The motor drive that tilts a microscope's head hangs below a 98 mm collar and needs a light, wipeable housing, 300 a year, put on from the front without undoing the drive. The datum is the crossing of the level tilt axis with the upright swivel axis: the collar's underside is 52 mm above, and a gear plate of 48 mm radius stands 27 to 43 mm back, with a 62 mm wide foot up to the collar and an M4 thread in its lowest point, which is flat for 10 mm; motor, brake and a 50 mm square circuit board run forward to 52 mm, with leads bending at 72 mm. A 22 mm hose leaves to the right, 2 mm back and 18 mm up, further leads come down the swivel axis, a separate flat plate closes the back, and the tilting arm turns 62 mm back.

A deep, closed shape with a long nose and inner ribs suits moulding, here in flame-retardant ABS with a 2.5 mm wall, painted. The tool opens along the tilt axis. The body is 116 mm wide and ends 60 mm back, 2 mm short of the tilting arm; the nose reaches 130 mm forward.

The roof stays 0.5 mm under the collar. A slot in it, 64 mm wide at the front and open at the back, lets the cover slide past the gear plate's foot and the leads on the swivel axis. It widens toward the back, so the main tool can form it. Only the hose's hole and the lower screw's hole need slides; the side screw's hole is drilled after moulding.

Two M4 screws hold the cover, one from below and one from the left. The floor lies about 11 mm under the gear plate and would bend as the lower screw is tightened, so two ribs, 4.2 mm to each side of it, rise from the floor and bear on the plate.

With the lower screw alone, only friction keeps the cover from turning about it, for the slot leaves 1.7 mm on each side of the foot. At 500 N of clamping and a friction of 0.3, about 10 N sideways on the nose's tip, 165 mm ahead of the screw, turns it, and after 2 degrees its back edge rubs on the tilting arm. So the second screw goes in at the height of the tilt axis, through a 4.5 mm hole in the left wall into the gear plate's edge, and two ribs like those on the floor fill the 5 mm gap. With 0.25 mm of play round each screw, the back edge can then move by at most 0.8 mm of its 2 mm. The gear plate's designer is asked for the new M4 thread, 8 mm deep, in the plate's left edge, which is flat from 5 mm below the tilt axis to 10 mm above it.

The part in FreeCAD (millimetres):

```python
"""Tilt cover."""

import math
import FreeCAD as App
import Part
from FreeCAD import Vector

CLEAR = {2: 2.4, 2.5: 2.9, 3: 3.4, 4: 4.5, 5: 5.5, 6: 6.6, 8: 9, 10: 11}
MOULD_WALL = 2.5
HOSES = {"elbow": 38, "top": 38, "tilt": 22}
GEAR_FLANGE_D = 92
GEAR_SEAT = -21
GEAR_PLATE, GEAR_FOOT, GEAR_FOOT_SCREWS = 15.88, 52, (-23, 0, 23)  # thickness, axis to its foot, screws in the foot
AXIS_5_OUT = 64
TILT_BOX = (-56, 60, -62, -24, 60)  # left, right, underside, front, back


def rounded(corners, inset=0.0):
    """The wire through corners (x, y, radius), drawn smaller all round by inset."""
    points = [Vector(c[0], c[1], 0) for c in corners]
    sense = math.copysign(1, sum(a.cross(b).z for a, b in zip(points, points[1:] + points[:1])))
    bends = []
    for k, corner in enumerate(corners):
        a = (points[k] - points[k - 1]).normalize()
        b = (points[(k + 1) % len(points)] - points[k]).normalize()
        turn = math.atan2(a.cross(b).z, a.dot(b))
        across = Vector(-a.y - b.y, a.x + b.x, 0).normalize()
        tip = points[k] + across * (sense * inset / math.cos(turn / 2))
        r = max(corner[2] - inset * sense * math.copysign(1, turn), 1) if corner[2] else 0
        back = r * abs(math.tan(turn / 2))
        bends.append((tip - a * back, tip + across * math.copysign(r / math.cos(turn / 2) - r, turn), tip + b * back, r))
    edges = []
    for (start, middle, end, r), following in zip(bends, bends[1:] + bends[:1]):
        if r:
            edges.append(Part.Arc(start, middle, end).toShape())
        if (following[0] - end).Length > 1e-6:
            edges.append(Part.LineSegment(end, following[0]).toShape())
    return Part.Wire(edges)


def upright(corners, y, inset=0.0):
    """The rounded wire with its corners in x and z, standing at y."""
    wire = rounded(corners, inset)
    wire.Placement = App.Placement(Vector(0, y, 0), App.Rotation(Vector(1, 0, 0), 90))
    return wire


def oblong(x0, x1, y0, y1, r):
    return (x0, y0, r), (x1, y0, r), (x1, y1, r), (x0, y1, r)


def slab(corners, z0, z1):
    face = Part.Face(rounded(corners))
    face.translate(Vector(0, 0, z0))
    return face.extrude(Vector(0, 0, z1 - z0))


FOOT_SCREWS = [(x, GEAR_SEAT - GEAR_PLATE / 2) for x in GEAR_FOOT_SCREWS]
COLLAR_SCREWS = [(x, AXIS_5_OUT + z) for x, z in FOOT_SCREWS]
GEAR_PLATE_BACK = GEAR_SEAT - GEAR_PLATE
GEAR_PLATE_R = GEAR_FLANGE_D / 2 + 2


def box_skin(wall):
    """The tilt housing's cover with its nose, or the room in it."""
    _, _, low, front, back = TILT_BOX
    top = GEAR_FOOT - 0.5
    tip = -130 + wall
    nose = [(front + 8, (-46, 34, low + 6, top - 2)), (-72, (-44, 33, -42, top - 3)), (tip, (-42, 32, -20, top - 4))]
    sections = ((back, wall), (front + 3 + wall / 2, wall + 1.1), (front + wall, 4 + wall / 2))
    box = Part.makeLoft([upright(BOX_OUTLINE, y, inset) for y, inset in sections], True, True)
    snout = Part.makeLoft([upright(oblong(*size, 7), y, wall) for y, size in nose], True, True)
    tip_edges = [e for e in snout.Edges if abs(e.CenterOfMass.y - tip) < 0.01]
    snout = snout.makeFillet(4 - wall, tip_edges)
    return box.fuse(snout).removeSplitter()


TILT_HOSE = (2, 18)
BOX_SCREW = Vector(*COLLAR_SCREWS[1], TILT_BOX[2] + 0.4)
SIDE_SCREW = Vector(TILT_BOX[0], COLLAR_SCREWS[1][1], 0)  # its hole is drilled after moulding
BOX_HOLES = (
    (BOX_SCREW - Vector(0, 0, 1), Vector(0, 0, 1), CLEAR[4], 5),
    (SIDE_SCREW - Vector(1, 0, 0), Vector(1, 0, 0), CLEAR[4], 5),
    (Vector(TILT_BOX[1] + 1, *TILT_HOSE), Vector(-1, 0, 0), HOSES["tilt"] + 0.5, 9),
)  # place, direction, diameter, depth
BOX_OUTLINE = ((TILT_BOX[0], GEAR_FOOT - 0.5, 7), (TILT_BOX[0], -20, 120), (TILT_BOX[0] + 8, TILT_BOX[2], 9), (TILT_BOX[1] - 8, TILT_BOX[2], 9), (TILT_BOX[1], 8, 60), (TILT_BOX[1] - 8, GEAR_FOOT - 0.5, 9))


def make_tilt_cover():
    plate, floor, side = AXIS_5_OUT + GEAR_PLATE_BACK, TILT_BOX[2] - 1, TILT_BOX[0] - 1
    ends = ((plate + 20, 0.6, -0.2), (plate - 70, 1.4, 0.7))  # y, half thickness, rise
    cover = box_skin(0).cut(box_skin(MOULD_WALL))
    rib_room = box_skin(1)
    ribs = []
    for x in (-4.2, 4.2):  # the lower screw draws these ribs against the gear plate
        wires = [upright(oblong(x - half, x + half, floor, rise - GEAR_PLATE_R, 0), y) for y, half, rise in ends]
        ribs.append(Part.makeLoft(wires, True, True).common(rib_room))
    for z in (-4.2, 4.2):  # and the side screw draws these against its left edge
        wires = [upright(oblong(side, rise - GEAR_PLATE_R, z - half, z + half, 0), y) for y, half, rise in ends]
        ribs.append(Part.makeLoft(wires, True, True).common(rib_room))
    for rib in ribs:
        cover = cover.fuse(rib).removeSplitter()
    cover = cover.cut(slab(((-32, -16, 14), (32, -16, 14), (33.5, 90, 0), (-33.5, 90, 0)), 45, 60))  # goes on past the gear plate
    for place, direction, d, depth in BOX_HOLES:
        cover = cover.cut(Part.makeCylinder(d / 2, depth, place, direction))
    return cover.removeSplitter()


result = make_tilt_cover()
Part.show(result)
```
